Inside a robot joint, a thin tube turns with the output and carries wires through a round circuit board. The tube's free end needs support, and the wires need a fixed hold there. Heights are above the board.
- Board: 58 mm across, plugs on its face, three M2.5 screws on a 50 mm circle, 120° apart, into pillars beneath.
- Tube end: 12 mm journal, in a ball bearing 12 x 18 x 4 mm whose near face lies at 2 mm. The tube ends flush with the bearing's far face, at 6 mm.
- Wires: a 4.1 mm bundle in a split rubber grommet, 10.6 mm across when free and 4 mm long.
- The tube turns ±170°. The twist must not reach the plugs.
- The tube may stand slightly off the middle of the screws, and must not be forced aside.
- Forces are a few newtons.
- 250 a year.

The job is to hold a bearing and a grommet in line above a crowded board. A three-armed star does it: arms 5 mm wide and 3 mm thick run to the screws and leave the board free between them for plugs. The arms stand clear by 2 mm and touch the board only at their feet.

The bearing's seat is bored from below, a hair under 18 mm, so the outer ring stays put. Above it a 10 mm bore squeezes the grommet, which then grips the wires and stops the twist there.

The screw holes are 2.9 mm for M2.5. The bearing is slipped on the tube first and the screws tightened afterwards, so the bridge settles where the tube is. It is milled from a 6061 block in two set-ups: outline and upper steps from one side, feet and bearing seat from the other.

The model, in build123d:

```python
"""Lead bridge 25. On the board's three screws, which are tightened once its bearing has found the centre tube; its grommet keeps the joint's twist from the plug."""

import math
from collections import namedtuple
from types import SimpleNamespace
from build123d import *

DOWN = (0, 0, -1)
CLEAR = {2.5: 2.9, 3: 3.4, 4: 4.5, 5: 5.5, 6: 6.6, 8: 9.0, 10: 11.0, 12: 13.5}  # ISO 273 medium
SNUG = 0.011  # across, on the seat of a bearing ring (k5, N7)


def corners(points):
    """A closed outline of (x, y, radius) corners as (start, middle, end, centre) of each corner's arc."""
    arcs = []
    for k, (x, y, r) in enumerate(points):
        here = Vector(x, y)
        before, after = ((Vector(*p[:2]) - here).normalized() for p in (points[k - 1], points[(k + 1) % len(points)]))
        half = math.acos(max(-1, min(1, before.dot(after)))) / 2
        inward = (before + after).normalized() if r else Vector()
        centre = here + inward * (r / math.sin(half))
        arcs.append((here + before * (r / math.tan(half)), centre - inward * r, here + after * (r / math.tan(half)), centre))
    return arcs


def outline(points, plane=Plane.XY):
    """The face inside corners (x, y) or (x, y, radius) on a plane."""
    arcs, edges = corners([(*p, 0)[:3] for p in points]), []
    for (start, middle, end, _), following in zip(arcs, arcs[1:] + arcs[:1]):
        if (end - start).length > 1e-6:
            edges.append(Edge.make_three_point_arc(start, middle, end))
        if (following[0] - end).length > 1e-6:
            edges.append(Edge.make_line(end, following[0]))
    face = Face(Wire(edges))
    return plane * (face if face.normal_at().Z > 0 else -face)


def chamfered(profile):
    """A turned profile of (r, z) or (r, z, chamfer) corners as plain points."""
    points = []
    for k, (r, z, *cut) in enumerate(profile):
        for other in (profile[k - 1], profile[(k + 1) % len(profile)]) if cut else (None,):
            step = Vector(other[0] - r, other[1] - z).normalized() * cut[0] if cut else Vector()
            points.append((r + step.X, z + step.Y))
    return points


def half_section(profile):
    return outline(chamfered(profile), Plane.XZ)


def ring(inner, outer, low, high, edge=0):
    return [(r, z, edge) if edge and r else (r, z) for r, z in ((inner, low), (outer, low), (outer, high), (inner, high))]


def spun(points, plane=Plane.XY):
    """An outline of (r, z, radius) corners revolved about the plane's normal."""
    return plane * Solid.revolve(outline(points, Plane.XZ), 360, Axis.Z)


Bore = namedtuple("Bore", "at along d depth tap thread sink ream", defaults=(0, 0, 0, False))


def circle_of(radius, count, z, first=0):
    return [(radius * math.cos(a), radius * math.sin(a), z) for a in (math.radians(first + 360 * k / count) for k in range(count))]


def plain(points, along, d, depth, sink=0, ream=False):
    return [Bore(tuple(p), tuple(along), d, depth, sink=sink, ream=ream) for p in points]


def passing(points, along, size, depth, sunk=False):
    return plain(points, along, CLEAR[size], depth, round(2.24 * size, 2) if sunk else 0)


def drill(holes):
    """Cuts the holes in the part that is being built."""
    tools = []
    for h in holes:
        mouth = [(h.sink / 2, -0.5), (h.sink / 2, 0), (h.d / 2, (h.sink - h.d) / 2)] if h.sink else [(h.d / 2, -0.5)]
        mouth = [(h.tap / 2, -0.5), (h.tap / 2, h.thread), (h.d / 2, h.thread)] if h.tap else mouth
        tools.append(spun([(0, -0.5), *mouth, (h.d / 2, h.depth), (0, h.depth)], Plane(h.at, z_dir=h.along)))
    add(tools, mode=Mode.SUBTRACT)


Plate = namedtuple("Plate", "outline t windows holes", defaults=((), ()))  # also a length of extruded section


def make_plate(plate):
    with BuildPart() as piece:
        with BuildSketch():
            add(outline(plate.outline))
            for window in plate.windows:
                add(outline(window), mode=Mode.SUBTRACT)
        extrude(amount=plate.t)
        if plate.holes:
            drill(plate.holes)
    return piece.part


SPLINE_SEAT = -2
BALL_WIDTH = 4  # 6700 to 6704
SHIM = 0.15  # a friction shim in the joint's gear
BOARD_R = 29
PILLAR_R, PILLAR_H, PILLAR_M = 25, 8, 2.5
GROMMET_L = 4
CODE_FACE = 2.5
CODE_DISC_T = 2


def drive_sizes(**given):
    s = SimpleNamespace(**given)
    s.clamp_top = s.roller_w + s.clamp_t
    s.face = s.clamp_top + 1  # the output face
    s.spline_back = SPLINE_SEAT - s.spline_w
    s.sensor = SPLINE_SEAT - s.cup_l  # the front of the torque sensor
    s.cup = s.sensor + SHIM
    s.seat = s.sensor - 4 - s.foot_t  # the face that lies on the link
    s.stator_front = s.sensor - 9
    s.stator_back = s.stator_front - s.stator_w
    s.back = s.stator_back - 2 - BALL_WIDTH
    s.brake_back = s.back - s.brake_w
    s.board = s.brake_back - PILLAR_H
    s.disc_seat = s.board + CODE_FACE + CODE_DISC_T
    s.cup_bore = s.land + 2
    s.can = s.stator + 3.5
    s.long = s.cup_l > 30  # too long for through screws: its gear housing is tapped from both ends
    s.groove = s.stator - 0.5  # the centre of the groove for the stator's leads
    return s


GEAR_25 = dict(size="25", outer=62, bolts=57.5, mount_m=4, tie_m=3, tie_angles=(20, 40), ring_count=12, foot_t=9, spigot=52, lead=48.5, roller_in=45, roller_out=53, roller_w=8, clamp_t=4,
               nose=35, clamp_bolts=41, out_bolts=28, out_m=5, pilot=18, pilot_h=3, spline=42.5, teeth=32, spline_shim=SHIM, cup_bolts=20, cup_m=4, cup_count=12,
               dowel=5, out_dowel_r=28, out_dowel_l=12, mount_dowel_angle=30, mount_dowel_l=20, flat=0.8, shaft=10, ball=13.5, cam=11, land=12, seal=16, rotor_in=15, hollow=8, tube=6, tube_ball=9, brake_w=10)
ELBOW = drive_sizes(**GEAR_25, build="25", cup_l=17, spline_w=7, spline_bolts=38, spline_m=3, stator=35, stator_w=24, rotor=21)  # the joint's sizes; the bridge takes only tube and tube_ball, both radii


def pillar_points(z):
    return circle_of(PILLAR_R, 3, z, 60)


BRIDGE_UNDER, BRIDGE_SEAT, BRIDGE_HUB, BRIDGE_TOP = 2, 5, 7.5, 10.5  # heights above the board
BRIDGE_HUB_R, BRIDGE_FOOT_R = 13, 22.7
BRIDGE_ARM = [(16.6, -2.5, 9), (PILLAR_R + 2.6, -2.5, 2.4), (PILLAR_R + 2.6, 2.5, 2.4), (16.6, 2.5, 9)]


def lead_bridge(s):
    star = [((x * u - y * v) / PILLAR_R, (x * v + y * u) / PILLAR_R, r) for u, v, _ in pillar_points(0) for x, y, r in BRIDGE_ARM]
    return Plate(star, BRIDGE_TOP, holes=plain([(0, 0, BRIDGE_TOP)], DOWN, 2 * (s.tube - 1), BRIDGE_TOP) + passing(pillar_points(BRIDGE_TOP), DOWN, PILLAR_M, BRIDGE_TOP + 1))


def bridge_steps(s):
    """(radius, height) of the steps cut from above, outside that radius, and of those cut from below, inside it."""
    return ([(s.tube + 1.5, BRIDGE_HUB), (BRIDGE_HUB_R, BRIDGE_SEAT)],
            [(BRIDGE_FOOT_R, BRIDGE_UNDER), (s.tube_ball - SNUG / 2, BRIDGE_UNDER + BALL_WIDTH), (s.tube + 1.3, BRIDGE_TOP - GROMMET_L - 0.2)])


s = ELBOW

above, below = bridge_steps(s)
with BuildPart() as bridge:
    add(make_plate(lead_bridge(s)))
    for r, z in above:
        revolve(half_section(ring(r, BOARD_R, z, BRIDGE_TOP)), Axis.Z, mode=Mode.SUBTRACT)
    for r, z in below:
        revolve(half_section(ring(0, r, 0, z)), Axis.Z, mode=Mode.SUBTRACT)
    chamfer(bridge.edges().filter_by(lambda edge: edge.is_closed and abs(edge.center().Z - BRIDGE_UNDER) < 0.01), 0.3)

result = bridge.part
```
